- Fixed axle for one load roller of a truck; the roller turns on it and two side plates carry its ends.
- On the axle, in line: a 2 mm support ring, a 6204 bearing (20 mm bore, 14 mm wide), a 20 mm spacer sleeve, another 6204 and another 2 mm ring.
- Side plates: 8 mm thick, with a 9 mm hole for an M8 × 20 screw at each end of the axle. They must not squeeze the bearings.
- Room between the leg's cheeks: 70 mm, side plates included. The screws' heads stand in 20 mm holes in the cheeks.
- Load: 3 kN on the roller, half to each plate.
- Works just above a dusty floor.
- Needed: 200 a year.

The stack adds up to 2 + 14 + 20 + 14 + 2 = 52 mm, and I make the axle exactly that long. If it were cut short, the plates would press on the stack, so its length is toleranced +0.1/0 and the sleeve may not be longer than 20 mm; bearings and support rings are made to their nominal width or just under. The side plates then clamp on its end faces and not on the bearings.

It is turned from C45 to 19.99 mm, a sliding fit in the bearings, with 0.5 mm chamfers to start them. Each end has an M8 thread 16 mm deep. The screws reach 12 mm into it, and about 8 mm of solid steel remains between the two drill points.

Bending is small: 1.5 kN on the 13 mm from a plate's middle to a bearing's middle is 20 N·m, or about 25 MPa. The joint matters more, since friction under the screw carries the load. A class 8.8 M8 clamps with about 17 kN, which holds 2.0 kN at a friction of 0.12, against 1.5 kN. So the screws must be tightened by torque wrench.

The part in build123d (millimetres):

```python
"""Roller axle."""

from build123d import *

PITCH = {3: 0.5, 4: 0.7, 5: 0.8, 6: 1, 8: 1.25, 10: 1.5}
ROD_THREAD = 16
AXLE_L = 52
AXLE_D = 20
AXLE_SEAT = AXLE_D - 0.01  # h6 in the 6204 bearings
UP, DOWN = Location(), Rot(180, 0, 0)


def at(x, y, z, way=UP):
    return Pos(x, y, z) * way


def outline(corners):
    """A face through corners (x, y) or (x, y, radius)."""
    if sum(a[0] * b[1] - a[1] * b[0] for a, b in zip(corners, [*corners[1:], corners[0]])) < 0:
        corners = corners[::-1]
    face = Face(Wire.make_polygon([c[:2] for c in corners]))
    for x, y, radius in (c for c in corners if len(c) == 3):
        face = face.fillet_2d(radius, [face.vertices().sort_by_distance((x, y, 0))[0]])
    return face


def turned(profile):
    """A solid of revolution about z from its corners (radius, z)."""
    return Solid.revolve(Plane.XZ * outline(profile), 360, Axis.Z)


def tap(places, d, depth):
    """Blind threads; the core hole runs three pitches deeper and ends in the drill's point."""
    core, floor = round(d - PITCH[d], 1) / 2, depth + 3 * PITCH[d]
    with Locations(*places):
        add(turned([(0, 0), (d / 2, 0), (d / 2, -depth), (core, -depth), (core, -floor), (0, -floor - 0.6 * core)]), mode=Mode.SUBTRACT)


d = AXLE_SEAT
length = AXLE_L
depth = ROD_THREAD

with BuildPart() as rod:
    Cylinder(d / 2, length)
    chamfer(rod.edges().filter_by(GeomType.CIRCLE), 0.5)
    tap([at(0, 0, length / 2), at(0, 0, -length / 2, DOWN)], 8, depth)

result = rod.part
```
